Torque of up to 70 N m must pass from a steel shaft into the 4 mm aluminium side plate of a robot's climbing flipper. The shaft ends in a hexagon 16.9 mm across flats and 13.5 mm long, which starts at a shoulder; take that shoulder as datum. The plate lies from 10 to 14 mm outward of it. An M6 screw in the shaft's end draws a 32 mm cap against the flipper from outside. A turning axle ends 1 mm inward of the datum, and round about turns a wheel whose recess is 128 mm across. The joint sees reversing load and shocks, with grit and water about, and must come apart for a belt change. Make eight a year.

A hexagon in a 4 mm plate would soon be hammered loose, so this hub spreads the load. It is a 58 mm disc, 10 mm thick, with a 28 mm pilot that fills the plate's thickness. The hexagon runs through both and so uses all 13.5 mm of the shaft's.

On six half-flats of 4.9 × 13.5 mm, with pressure rising to the corners, 70 N m peaks at about 108 MPa. I choose 7075-T6 for its margin under shocks. The bore is broached to 17 mm across flats; the 0.1 mm of play lets the hub slide off by hand.

Six M5 screws on a 46 mm circle join it to the plate: 70 / (6 × 0.023) = 510 N each. Their threads run through the full 10 mm. The pilot centres the plate, so the screws don't have to.

The 14 mm total stands 0.5 mm proud of the shaft's end, so the cap clamps the hub to the shoulder.

CAD program (FreeCAD, mm):

```python
"""Flipper hub."""

import math
import FreeCAD as App
import Part
from FreeCAD import Vector

LEAD_IN = 0.4
PLATE_T = 4
SHAFT_HEX = (17, 247)
FLIPPER_HUB_D = 58
FLIPPER_HUB_T = 10
FLIPPER_PILOT_D = 28
FLIPPER_PCD = 46


def polar(radius, angle):
    return Vector(radius * math.cos(math.radians(angle)), radius * math.sin(math.radians(angle)), 0)


def circle_of(pcd, count, start=0):
    return [polar(pcd / 2, start + k * 360 / count) for k in range(count)]


pilot = FLIPPER_PILOT_D - 0.04
hub = Part.makeCylinder(FLIPPER_HUB_D / 2, FLIPPER_HUB_T)
hub = hub.fuse(Part.makeCylinder(pilot / 2, PLATE_T, Vector(0, 0, FLIPPER_HUB_T))).removeSplitter()

# Both rims of the hub and the top of the pilot
rims = [
    e for e in hub.Edges
    if isinstance(e.Curve, Part.Circle)
    and (abs(e.Curve.Radius - FLIPPER_HUB_D / 2) < 0.01
         or abs(e.Curve.Center.z - FLIPPER_HUB_T - PLATE_T) < 0.01)
]
hub = hub.makeChamfer(LEAD_IN, rims)

corners = circle_of(SHAFT_HEX[0] / math.cos(math.radians(30)), 6)
shaft = Part.Face(Part.makePolygon(corners + corners[:1])).extrude(Vector(0, 0, FLIPPER_HUB_T + PLATE_T))
threads = [Part.makeCylinder(5 / 2, FLIPPER_HUB_T, p) for p in circle_of(FLIPPER_PCD, 6, 30)]
hub = hub.cut([shaft] + threads)

result = hub
Part.show(result)
```
